In a jig saw's gearbox, a crank gear turns on a fixed axle that stands out from an aluminium bracket. Design the axle. Distances are forward from the bracket's front face.

- Bracket: bore 8.00 mm, 10 mm deep, open at the back.
- Gear: runs on a drawn cup needle bearing without an inner ring, for an 8 mm shaft, from 4.4 to 14.4 mm.
- A 0.5 mm shim in front of the gear ends at 15.2 mm. A standard 8 x 0.8 mm circlip must hold it there (groove 7.6 mm in diameter, 0.9 wide).
- A moving yoke passes at 17.6 mm.
- Gear thrust pushes toward the bracket.
- With the saw jammed, bending at the bracket's face reaches 13 N·m.

The gear turns at 3,000 rpm in grease. Yearly need: 100,000.

The needles roll directly on this piece, so its surface must be as hard and smooth as a bearing ring. That points to 100Cr6, cold headed, hardened to about 61 HRC and ground.

An 8 mm round has a section modulus of 50 mm³, so 13 N·m bends it to 260 MPa, well within hardened bearing steel.

The axle is 27 mm long: 10 mm fills the bracket's bore and 17 mm stands out, 0.6 mm short of the yoke. The rear is ground to 8.03 mm for a press fit, and the running part to 8 h5 (7.994 to 8.000 mm), with a short step between them at the bracket's face. Needles need a parallel track, so the running part keeps one diameter along its whole length: a taper of only 0.01 mm from the groove to the bracket would load them at one end, and is more than the 0.006 mm that h5 allows.

The circlip groove lies 0.9 to 1.8 mm from the front end. Thrust goes to the bracket, so the clip only keeps the gear from drifting forward. The depth to which the axle is pressed sets the gear's end float, so no length needs a tight tolerance. Both ends are chamfered.

The model, in CadQuery:

```python
"""Axle, from its front end at z = 0 back to its rear end at z = 27; the bracket's front face is at z = 17.
AXLE_X and BRACKET_X are the places of the axle's front end and of that face in the saw, counted backward."""

import cadquery as cq

AXLE_X, AXLE_L, AXLE_GROOVE = 37, 27, (0.9, 1.8)  # the depth to which the axle is pressed sets the gear's end float
BRACKET_X = 54

start, end = AXLE_GROOVE

result = (
    cq.Workplane("XZ")
    .polyline([
        (0, 0), (3.7, 0), (4, 0.3), (4, start), (3.8, start), (3.8, end), (4, end),
        (4, BRACKET_X - AXLE_X), (4.015, BRACKET_X - AXLE_X + 0.2),  # the needles' track is parallel, 8 h5
        (4.015, AXLE_L - 0.6), (3.6, AXLE_L), (0, AXLE_L),
    ])
    .close()
    .revolve(360, (0, 0, 0), (0, 1, 0))
)
```
